An emergency stop button has to sit upright on the right side of a cloth waist belt, where the hand falls on it. The button needs a 16 mm panel hole and is clamped by a ring nut 19.5 mm across from below; its body reaches 24 mm down, its head is 29 mm across and must stay clear of the belt, and a hurried slap presses it down with perhaps 100 N. The belt curves there with an outer radius of 82 mm about a vertical axis; sweat and rain reach it, and 20 are needed a year.

A head of 29 mm needs 14.5 mm beside its axis, so I set the hole 17 mm out from the belt, which leaves 2.5 mm. The slap then tips the holder with 100 × 0.017 = 1.7 N m. The foot is 38 mm tall and has its stitch rows 33.6 mm apart, so the upper row is pulled with about 50 N, shared by some six stitches.

The shelf is 3 mm thick and 26 wide. Two webs of 2 mm carry it, and run down to a depth of 28 mm at the foot. Between them are 22 mm for the ring nut, and the space below is open for the button's body and lead.

The foot is 1.5 mm thick and follows the 82 mm curve, so it lies flat on the cloth. Sintered PA12 gives shelf, webs, curved foot and stitch holes in one piece, without a tool.

CAD program (CadQuery, mm):

```python
"""Stop holder; y is up, z runs away from the belt, and the origin lies on the belt's outer face, level with the shelf's top."""

import cadquery as cq

BELT_T = 2
SIDE_R = 80
STITCH_D = 1.5
STITCH_PITCH = 5
WALL = 2
PRINT_GAP = 0.2
SENSOR_WALL = 1.5
BUTTON_OUT = 17
BUTTON_D = 16
SHELF_W, SHELF_T, HOLDER_W, HOLDER_H = 26, 3, 35, 38


def stitches(width, height, radius, inset=2.5):
    """Places for stitch holes along the rim of a rounded flange."""
    rim = cq.Face.makePlane(height - 2 * inset, width - 2 * inset)
    line = rim.fillet2D(max(radius - inset, 1), rim.Vertices()).outerWire()
    count = 2 * round(line.Length() / STITCH_PITCH / 2)
    return line.positions([k / count for k in range(count)])


def sewn_foot(outline, radius, thickness):
    """A flange whose top follows the belt's curve; its underside is still to be cut with thigh_under, and then touches z = 0."""
    return outline.intersect(thigh_under(radius + thickness).translate((0, 0, thickness)))


def rounded(width, height, radius, y=0):
    return cq.Workplane("XY", origin=(0, y, 0)).box(width, height, 24).edges("|Z").fillet(radius)


def thigh_under(radius):
    """What a sewn foot's underside lies on."""
    return cq.Workplane("XZ", origin=(0, 50, -radius)).circle(radius).extrude(100)


seat, middle, reach = SIDE_R + BELT_T, 5 - HOLDER_H / 2, BUTTON_OUT + SHELF_W / 2
foot = sewn_foot(rounded(HOLDER_W, HOLDER_H, 5, y=middle), seat, SENSOR_WALL)
rim = stitches(HOLDER_W, HOLDER_H, 5, inset=2.2)

shelf = cq.Workplane("XZ", origin=(0, 0, BUTTON_OUT))
holder = (
    cq.Workplane("ZY")
    .polyline([(-4, 0), (-4, 10 - HOLDER_H), (2, 10 - HOLDER_H), (BUTTON_OUT, -SHELF_T), (BUTTON_OUT, 0)])
    .close()
    .extrude(SHELF_W / 2, both=True)
    .cut(
        cq.Workplane("XY", origin=(0, -SHELF_T - HOLDER_H / 2, 0))
        .box(SHELF_W - 2 * WALL, HOLDER_H, 2 * reach)
    )
    .union(foot)
    .union(shelf.circle(SHELF_W / 2).extrude(SHELF_T))
    .cut(shelf.circle(BUTTON_D / 2 + PRINT_GAP / 2).extrude(SHELF_T))
    .cut(thigh_under(seat))
    .cut(
        cq.Workplane("XY")
        .pushPoints([(p.x, p.y + middle) for p in rim])
        .circle(STITCH_D / 2)
        .extrude(6, both=True)
    )
)

result = holder
```
